A pool cleaner is lifted from the water by a crossbar between two swinging arms. Full of water it can weigh 20 kg, and a crooked lift may put all 200 N on one arm. Design that arm so that the same piece fits left and right.

Datum: the pivot's axis, and the plane of the crossbar's end, measured outward. The pivot is a plastic barrel 32.2 mm across, from 6 to 31.8 mm. A 27 mm push button stands in its middle and must stay within reach. The crossbar is a 66 mm tube that ends at the plane, with its axis 174 mm from the pivot. It has two ports for 4.2 mm screws, 25 mm to either side of its axis, square to the arm's length. The machine's shell lies inside the plane.

The arm swings through 148°, by hand or as the bar floats. It sees sun and pool water. 40,000 a year.

To fit both sides, the arm is symmetrical about the line from pivot to bar. It is an open trough of ASA, 3 mm thick, with its hollow side toward the machine, so it draws straight from the mould and holds no water.

At the pivot a 38 mm boss fits over the barrel with about 0.4 mm of play. Over 25.8 mm of length, 200 N gives only 0.24 MPa on average, so it needs no bush. A 3 mm end wall covers the barrel's rim, and a 28 mm hole in it lets the button through.

From there the arm widens from 32 to 74 mm, so that it covers the end of the 66 mm bar, and it gets thinner toward its tip. One rib along the middle stiffens the trough against bending when the lift is crooked, and three across hold its sides in shape. Against twisting such straight ribs add little, but the handle swings into line with the pull, which hardly twists the arm.

Two bosses reach down to the bar's end. The screws sit deep inside them on a 3 mm floor, with their heads below the surface, away from the hand.

CAD program (CadQuery, mm):

```python
"""Handle arm. The pivot's axis is z, and x runs toward the bar; z counts outward from the machine's middle, so the plane of the bar's end lies at z = 212."""

import math
import cadquery as cq

BOTH = (-1, 1)
WALL = 3
DRAFT = 0.6
CLEAR = {2.9: 3.2, 3.5: 3.9, 4.2: 4.6}
ARM_W = 212
BOSS_W = 247
BOSS_D = 38
BARREL_D = 32.2
BUTTON_D = 27
ARM_L = 174
BAR_D = 66
BAR_PORT = 25
ARM_ROWS = [(0, -16, 16, 32, 4, 4), (42, -19, 19, 32, 4, 4), (90, -28, 28, 30, 4, 4), (134, -35, 35, 23.5, 3.2, 3.2), (169, -37, 37, 15, 2.8, 2.8),
            (190, -32.5, 32.5, 10.5, 2.8, 2.8), (203, -21, 21, 7.5, 2.6, 2.6), (208, -9, 9, 4.5, 2.4, 2.4)]


def pin(d, z0, z1, at=(0, 0), draft=DRAFT):
    """A boss or core pin, d across at z0, which narrows toward z1."""
    base, way, length = cq.Vector(*at, z0), cq.Vector(0, 0, math.copysign(1, z1 - z0)), abs(z1 - z0)
    if draft:
        return cq.Workplane(obj=cq.Solid.makeCone(d / 2, d / 2 - length * math.tan(math.radians(draft)), length, base, way))
    return cq.Workplane(obj=cq.Solid.makeCylinder(d / 2, length, base, way))


def pad(size, z0, z1, at=(0, 0), draft=DRAFT):
    """A rib of that size at z0, which narrows toward z1."""
    less = abs(z1 - z0) * math.tan(math.radians(draft))
    return (
        cq.Workplane("XY", origin=(*at, z0))
        .rect(*size)
        .workplane(offset=z1 - z0)
        .rect(size[0] - 2 * less, size[1] - 2 * less)
        .loft(ruled=True)
    )


def running(steps):
    """The running sums of the steps, from 0."""
    sums = [0]
    for step in steps:
        sums.append(sums[-1] + step)
    return sums


def even(rows, count, span):
    """Rows at even steps, on curves that pass through the given rows and never overshoot them."""
    steps = [math.dist(a[:span], b[:span]) for a, b in zip(rows, rows[1:])]
    rates = [[(v - u) / h for u, v in zip(a, b)] for a, b, h in zip(rows, rows[1:], steps)]
    slopes = [rates[0], *([2 * p * q / (p + q) if p * q > 0 else 0 for p, q in zip(a, b)] for a, b in zip(rates, rates[1:])), rates[-1]]
    marks, out = running(steps), []
    for i in range(count):
        s = i * marks[-1] / (count - 1)
        k = min(sum(m <= s for m in marks), len(steps)) - 1
        t, h = (s - marks[k]) / steps[k], steps[k]
        out.append([(1 + 2 * t) * (1 - t) ** 2 * a + t * (1 - t) ** 2 * h * p + t * t * (3 - 2 * t) * b + t * t * (t - 1) * h * q
                    for a, b, p, q in zip(rows[k], rows[k + 1], slopes[k], slopes[k + 1])])
    return out


def pillow(rows, wall=0, skirt=3, slope=0, count=19):
    """A sculpted body that stands on z = slope * x and reaches skirt below it; with wall, the room inside it."""
    if wall:
        inner = []
        for k, (x, y0, y1, high, *full) in enumerate(rows):
            a, b = rows[max(k - 1, 0)], rows[min(k + 1, len(rows) - 1)]
            t0, t1, top = [wall * min(math.hypot(1, (b[i] - a[i]) / (b[0] - a[0]) + slope * (i == 3)), 1.8) for i in (1, 2, 3)]
            if y1 - y0 > t0 + t1 + 3 and high > top:
                inner.append((min(max(x, rows[0][0] + wall), rows[-1][0] - wall), y0 + t0, y1 - t1, high - top, *full))
        rows, skirt = inner, skirt + 1
    wires, lean = [], 0.04
    for x, y0, y1, high, n0, n1 in even(rows, count, 4):
        fine = []
        for k in range(401):
            t, n = k * math.pi / 400, n1 if k < 200 else n0
            z = (high + skirt) * (abs(math.sin(t)) ** (2 / n) if 0 < k < 400 else 0) - skirt
            fine.append(cq.Vector(x, (y0 + y1) / 2 + ((y1 - y0) / 2 - lean * z) * math.copysign(abs(math.cos(t)) ** (2 / n), math.cos(t)), z + slope * x))
        run = running([(b - a).Length for a, b in zip(fine, fine[1:])])
        points = [fine[0]]
        for k in range(1, 14):
            s = run[-1] * k / 14
            i = sum(r <= s for r in run) - 1
            points.append(fine[i] + (fine[i + 1] - fine[i]) * ((s - run[i]) / (run[i + 1] - run[i])))
        points.append(fine[-1])
        ways = [cq.Vector(0, -lean, way).normalized() * (run[-1] / 14) for way in (1, -1)]
        wires.append(cq.Wire.assembleEdges([
            cq.Edge.makeSpline(points, tangents=ways, parameters=list(range(15)), scale=False),
            cq.Edge.makeLine(points[-1], points[0]),
        ]))
    return cq.Workplane(obj=cq.Solid.makeLoft(wires))


ports = [(ARM_L, s * BAR_PORT) for s in BOTH]

room = (
    pillow(ARM_ROWS, WALL)
    .translate((0, 0, ARM_W))
    .cut(pin(BOSS_D - 1.6, 200, 252, draft=-DRAFT))
    .cut(pad((206, 2.2), 250, ARM_W, (113, 0), 0.5))
)
for at in ports:
    room = room.cut(pin(13.5, 232, ARM_W, at))
for x in (58, 100, ARM_L - BAR_D / 2 + 1):
    room = room.cut(pad((2.2, 90), 250, ARM_W, (x, 0), 0.5))

below = cq.Workplane("XY", origin=(95, 0, ARM_W - 10)).box(300, 120, 10, centered=(True, True, False))
arm = (
    pin(BOSS_D, ARM_W - 2, BOSS_W)
    .faces(">Z")
    .edges()
    .fillet(1.5)
    .union(pillow(ARM_ROWS).translate((0, 0, ARM_W)))
    .cut(below)
    .cut(room)
    .cut(pin(BARREL_D + 0.5, ARM_W, BOSS_W - WALL))
    .cut(pin(BUTTON_D + 1, BOSS_W - 5, BOSS_W + 1, draft=0))
)
for at in ports:
    arm = arm.cut(pin(8.6, ARM_W + WALL, 240, at, -DRAFT)).cut(pin(CLEAR[4.2], ARM_W - 1, ARM_W + 4, at, 0))

result = arm
```
